Task: hold and insulate the four connection rings behind a servo motor's winding. Heights run from the coil ends.
- Nine coils, every 40 degrees from 70 degrees, end faces from 16.8 to 20.5 mm radius. The part rests on them.
- Each coil has two 0.3 mm leads. The one at -10 degrees from its middle goes to the star ring, the one at +10 degrees to phase V, W, U in turn.
- Connection rings: copper strip on edge, 0.5 x 2.2 mm, at radii 10.3 (W), 13.1 (V), 15.9 (U) and 18.7 mm (star), with tabs 9.5 mm tall that are welded at the top.
- At least 5.5 mm of creepage from any tab to the next ring's strip; 600 V link.
- A temperature sensor in its sleeve, 2 x 1.1 mm with the 2 mm nearly radial, passes at 49 degrees, 20.4 mm out, where the star ring is open.
- A 13 mm shaft turns inside; the room is 44 mm across, including a cover with 1 mm skirts.
- 3,000 a year, resin-bonded.

Creepage settles the depth. The rings are 2.8 mm apart, which leaves a wall of 1.5 mm between channels. With channels 7 mm deep and strips 2.2 mm high, the way from a tab over the wall and down to the next strip is 1.5 + 4.8 = 6.3 mm. The tabs still stand 2.5 mm clear for welding. From tab to tab the way is shorter, 3.8 mm between U and the star ring.

Each channel is 1.3 mm wide and set 0.3 mm outward of its strip, so a coil lead can rise beside the copper. Eighteen holes of 1.1 mm in the floor let the leads in.

Nine legs hold the floor 2.5 mm above the coils. In that gap the phase leads run inward to their own ring. A notch at 50 degrees lets the sensor by.

It is moulded in flame-retardant glass-filled PBT and parted under the floor. The channel walls taper by 0.08 mm, so the core that forms the channels and holes draws straight out.

CAD program (build123d, mm):

```python
"""Wiring ring. z = 0 is the underside of its floor, 2.5 above the coil ends; the channels open upward, away from the coils."""

from math import copysign, cos, radians, sin, tan
from build123d import *

DRAFT = 0.8
SENSOR_ANGLE = 50
SLOTS = 9
YOKE_R = 22
COIL_ANGLES = [SENSOR_ANGLE + (k + 0.5) * 360 / SLOTS for k in range(SLOTS)]
COIL_IN, COIL_OUT = (16.8, 5.6), (20.5, 6.2)  # radius and half width of a coil's two faces
CHANNEL_W = 1.3
CHANNEL_H = 7
CHANNEL_WALL = 1.5
WIRING_T = 1.2
WIRING_LEG = 2.5
LEAD_ANGLE = 10
BUS_R = {name: 10.3 + (CHANNEL_W + CHANNEL_WALL) * k for k, name in enumerate("WVUN")}
CHANNEL_OFFSET = 0.3
WIRING_IN, WIRING_OUT = BUS_R["W"] + CHANNEL_OFFSET - CHANNEL_W / 2 - 1.1, BUS_R["N"] + CHANNEL_OFFSET + CHANNEL_W / 2 + 1.1


def polar(r, angle):
    return r * cos(radians(angle)), r * sin(radians(angle))


def spun(point, angle):
    """A corner turned about the origin; its radius stays."""
    c, s = polar(1, angle)
    return (point[0] * c - point[1] * s, point[0] * s + point[1] * c, *point[2:])


def level(z):
    return Plane.XY.offset(z)


def outline(corners, plane=Plane.XY):
    """A face through corners (x, y[, radius]), counter-clockwise."""
    with BuildSketch(plane) as sketch:
        Polygon(*[corner[:2] for corner in corners], align=None)
        for x, y, radius in (corner for corner in corners if len(corner) == 3):
            fillet(sketch.vertices().sort_by_distance((x, y, 0))[0], radius)
    return sketch.sketch


def inset(corners, by):
    """The same corners with every side moved inward; no radius falls under 0.4."""
    moved = []
    for before, corner, after in zip(corners[-1:] + corners[:-1], corners, corners[1:] + corners[:1]):
        coming, going = (Vector(corner[:2]) - Vector(before[:2])).normalized(), (Vector(after[:2]) - Vector(corner[:2])).normalized()
        mitre = (coming + going) * (by / (1 + coming.dot(going)))
        moved.append((corner[0] - mitre.Y, corner[1] + mitre.X, *(max(r - copysign(1, coming.cross(going).Z) * by, 0.4) for r in corner[2:])))
    return moved


def drafted(corners, wide, narrow, angle=DRAFT):
    """The two ends of a prism that has its full outline at z = wide and its draft toward z = narrow."""
    return [outline(corners, level(wide)), outline(inset(corners, abs(narrow - wide) * tan(radians(angle))), level(narrow))]


def oblong(x0, x1, y0, y1, radius):
    return [(x0, y0, radius), (x1, y0, radius), (x1, y1, radius), (x0, y1, radius)]


def sensor_notch(wide, narrow):
    return drafted([spun(corner, SENSOR_ANGLE) for corner in oblong(BUS_R["N"] + 0.2, YOKE_R + 2, -1.2, 1.2, 0.5)], wide, narrow, 0.6)


def coil_leads():
    """For each end of each coil: the angle of its lead, and its bus ring."""
    return [(angle + hand * LEAD_ANGLE, bus) for k, angle in enumerate(COIL_ANGLES) for hand, bus in ((1, "VWU"[k % 3]), (-1, "N"))]


top, lean = WIRING_T + CHANNEL_H, 0.08
with BuildPart() as part:
    revolve(outline([(WIRING_IN, 0), (WIRING_OUT, 0), (WIRING_OUT - lean, top), (WIRING_IN + lean, top)], Plane.XZ), Axis.Z)
    for r in BUS_R.values():
        inner, outer = (r + CHANNEL_OFFSET + hand * CHANNEL_W / 2 for hand in (-1, 1))
        revolve(outline([(inner, WIRING_T), (outer, WIRING_T), (outer + lean, top), (inner - lean, top)], Plane.XZ), Axis.Z, mode=Mode.SUBTRACT)
    with Locations(*[polar(BUS_R[bus] + CHANNEL_OFFSET, angle) for angle, bus in coil_leads()]):
        Hole(CHANNEL_W / 2 - 0.1)
    loft(sensor_notch(top, 0), ruled=True, mode=Mode.SUBTRACT)
    for angle in COIL_ANGLES:  # a leg on each coil
        loft(drafted([spun(corner, angle) for corner in oblong(COIL_IN[0], COIL_OUT[0], -1.6, 1.6, 0.5)], 0, -WIRING_LEG, 1), ruled=True)

result = part.part
```
